- The small gear of a hand-shifted toy gearbox; one sits on each of two parallel shafts 28.8 mm apart. Each shaft can move 0.1 mm in its bearings.
- Mates with an acetal gear: 40 teeth, module 1, 20°, profile shift 0.35 mm, teeth thinned by 0.1 mm, 42.5 mm over its tips, root radius 19.1 mm, teeth 3.7 mm wide. That gear has a tooth on the line of each axle arm.
- It slides sideways into mesh, by hand, from either face.
- Sits on a cross axle, 4.7 mm with 1.8 mm arms, and must grip it. Neighbours touch both hub faces, which are 7.8 mm apart.
- Load: 110 N mm at stall, with at least 2.3 mm of the tooth width in mesh.
- Runs dry and open, up to about 1,000 rpm.
- 40,000 a year.

Sixteen and 40 teeth of module 1 want 28 mm, and the shafts are 28.8 mm apart. With a profile shift of 0.35 mm on each gear, teeth of full thickness would mesh tightly at 28.65 mm. Thinning the teeth of both gears by 0.1 mm gives 0.2 mm of backlash, and the last 0.15 mm between the shafts adds to it: it is about 0.34 mm at 28.8 mm and still 0.16 mm if the shafts drift in to 28.6 mm.

The shafts can drift out to 29.0 mm. With an addendum of 1.1 the contact ratio there is about 1.17; with 0.9 it would be 1.05, too near to losing contact. The tips still clear the mate's root by 0.25 mm at 28.8 mm, and by 0.05 mm at 28.6 mm, the closest that the shafts can come; under load the teeth push them apart.

Both ends of each tooth are bevelled, 0.4 mm along the flank and 0.7 mm at the tip, to lead it into mesh. A tooth gap faces each arm, so when the arms of both shafts point at each other the gears slide together.

At stall a tooth carries 110 / 8 = 14 N, some 20 MPa at its root. Nylon takes that and runs dry on acetal. A 1.8 mm web joins rim and hub. The gate is sunk 0.5 mm in the hub's face, so its stub cannot touch a neighbour.

CAD program (build123d, mm):

```python
"""Gear 16. A tooth gap lines up with each arm of the axle, so either pair can slide into mesh."""

import functools
import math
from build123d import *

PITCH = 8.0
GAP = 0.1  # each hub face stands this far inside the 8 mm pitch
DRAFT = 0.5
AXLE_D, AXLE_ARM = 4.7, 1.8  # cross axle
AXLE_GRIP = 0.02  # a cross bore is this much narrower than the axle, and has crush ribs that hold if it comes out wide
BITE = 0.1  # a crush rib stands this far into the axle
GRIP_AT, GRIP_H, GRIP_FLANK, GRIP_RAMP = 1.55, 0.3, 0.2, 1.2
CRUSH_RIB = (0.05, 1.2, BITE)
LEAD_IN = 0.3
GATE_SINK = 0.5  # a pin gate on a face that runs or seats is sunk by the height of its stub
UNIT = PITCH - 2 * GAP  # the hub's width
BUSH_D = 7.4
MODULE, PRESSURE = 1.0, 20
SMALL_Z = 16
SPUR_SHIFT = 0.35  # with the same shift on the mate, teeth of full thickness mesh tightly at 28.65 of the 28.8 mm between the shafts
BACKLASH = 0.1  # off each tooth's thickness
TOOTH_W = 3.7
TOOTH_BEVEL, TIP_BEVEL = 0.4, 0.7  # the ends of the teeth that slide into mesh
WEB_W = 1.8
RIM_T = 1.5
BOSS_D = 6.7
SMALL_ADDENDUM = 1.1  # keeps the contact ratio over 1 with all the bearing play taken up
SMALL_HOLE_D, SMALL_HOLE_AT = 2.0, 4.7
LEAN = math.tan(math.radians(DRAFT))


def polar(radius, degrees):
    return radius * math.cos(math.radians(degrees)), radius * math.sin(math.radians(degrees))


def drafted(sketch, length, angle=DRAFT):
    """A sketch on any plane, extruded so that it narrows by the draft; a negative length goes the other way."""
    solids = []
    for face in sketch.faces():
        place = Plane(face.center(), z_dir=face.normal_at()).location
        solid = Solid.extrude_taper(face.moved(place.inverse()), (0, 0, abs(length)), angle)
        solids.append((solid if length > 0 else solid.mirror(Plane.XY)).moved(place))
    return Part(solids)


def cross(arm=AXLE_ARM, span=AXLE_D):
    with BuildSketch() as sketch:
        Rectangle(2 * span, arm)
        Rectangle(arm, 2 * span)
        Circle(span / 2, mode=Mode.INTERSECT)
    return sketch.sketch


@functools.cache
def grips(wide, long, bite):
    """Four ramped ribs on the flats of the arms that lie along X."""
    foot_w, foot_l = wide + 2 * GRIP_FLANK, long + 2 * GRIP_RAMP
    with BuildPart() as ribs:
        with GridLocations(2 * GRIP_AT, 0, 2, 1):
            with Locations((0, bite - (AXLE_ARM + GRIP_H) / 2, 0)):
                Wedge(foot_w, GRIP_H, foot_l, GRIP_FLANK, GRIP_RAMP, foot_w - GRIP_FLANK, foot_l - GRIP_RAMP)
        mirror(about=Plane.XZ)
    return ribs.part


@functools.cache
def cross_bore(length, land=None, fit=-AXLE_GRIP, grip=CRUSH_RIB, grip_at=0.0):
    """The bore for a cross axle, along Z about the origin, with a lead-in at each mouth and ribs that grip.
    It is straight over `land` (from, to), or all through, and opens by the draft beyond it; a land that starts below the bore leaves it blind there."""
    low, high = land or (-length / 2, length / 2)
    with BuildPart() as bore:
        with Locations((0, 0, max(low, -length / 2))):
            add(extrude(cross(AXLE_ARM + fit, AXLE_D + fit), high - max(low, -length / 2), mode=Mode.PRIVATE))
        for way, reach in ((1, length / 2 - high), (-1, length / 2 + low)):
            grow, mouth = fit + 2 * reach * LEAN, Pos(0, 0, way * length / 2)
            if reach > 0:
                add(drafted(mouth * cross(AXLE_ARM + grow, AXLE_D + grow), -way * reach))
            if reach >= 0:
                add(drafted(mouth * cross(AXLE_ARM + grow + 2 * LEAD_IN, AXLE_D + grow + 2 * LEAD_IN), -way * (LEAD_IN + GAP), 45))
        if grip:
            with Locations((0, 0, grip_at)):
                add(grips(*grip), mode=Mode.SUBTRACT)
    return bore.part


def hub_gate_pocket(length):
    """Sinks one of the four lobes between a cross bore's arms, at the upper end of a hub; the gate lies there."""
    with BuildPart() as pocket:
        with Locations((AXLE_ARM / 2 - GAP, AXLE_ARM / 2 - GAP, length / 2 - GATE_SINK)):
            Box(BUSH_D / 2 - AXLE_ARM / 2, BUSH_D / 2 - AXLE_ARM / 2, GATE_SINK, align=Align.MIN)
    return pocket.part


def teeth(count, module=MODULE, pressure=PRESSURE, shift=0.0, backlash=BACKLASH, addendum=0.9, dedendum=1.25, first=0.0):
    """An involute gear's outline; `first` is the angle of its first tooth."""
    angle = math.radians(pressure)
    pitch = module * count / 2
    base, tip, root = pitch * math.cos(angle), pitch + module * (addendum + shift), pitch - module * (dedendum - shift)
    thickness = module * (math.pi / 2 + 2 * shift * math.tan(angle)) - backlash

    def half(radius):
        roll = math.acos(min(base / radius, 1))
        return math.degrees(thickness / (2 * pitch) + math.tan(angle) - angle - math.tan(roll) + roll)

    start = max(base, root)
    flank = [start, start + 0.45 * (tip - start), tip]
    with BuildSketch() as sketch:
        with BuildLine():
            for k in range(count):
                at, ahead = first + 360 * k / count, first + 360 * (k + 1) / count
                for side in (-1, 1):
                    ThreePointArc(*[polar(r, at + side * half(r)) for r in flank])
                    if root < start:
                        Line(polar(root, at + side * half(root)), polar(start, at + side * half(start)))
                Line(polar(tip, at - half(tip)), polar(tip, at + half(tip)))
                Line(polar(root, at + half(root)), polar(root, ahead - half(root)))
        make_face()
    return sketch.sketch


def rim_radius(count, shift):
    return MODULE * (count / 2 + shift - 1.25) - RIM_T


def webbed(count, shift=0.0, sliding=False, addendum=0.9, first=0.0):
    """A toothed rim on a thin web; teeth that slide into mesh are bevelled at both ends."""
    full = teeth(count, shift=shift, addendum=addendum, first=first)
    with BuildPart() as blank:
        if sliding:
            end = teeth(count, shift=shift, backlash=BACKLASH + 2 * TOOTH_BEVEL, addendum=addendum - TIP_BEVEL / MODULE, first=first)
            face, flank = TOOTH_W / 2, TOOTH_W / 2 - TOOTH_BEVEL
            loft([Pos(0, 0, z) * section for z, section in ((-face, end), (-flank, full), (flank, full), (face, end))], ruled=True, clean=False)
        else:
            extrude(full, TOOTH_W / 2, both=True)
        Cylinder(rim_radius(count, shift), TOOTH_W, mode=Mode.SUBTRACT)
        Cylinder(rim_radius(count, shift), WEB_W)
    return blank.part


with BuildPart() as piece:
    add(webbed(SMALL_Z, SPUR_SHIFT, sliding=True, addendum=SMALL_ADDENDUM, first=180 / SMALL_Z))
    Cylinder(BOSS_D / 2, UNIT)
    with PolarLocations(SMALL_HOLE_AT, 4, 45):
        Cylinder(SMALL_HOLE_D / 2, WEB_W, mode=Mode.SUBTRACT)
    add(cross_bore(UNIT), mode=Mode.SUBTRACT)
    add(hub_gate_pocket(UNIT), mode=Mode.SUBTRACT)

result = piece.part
```
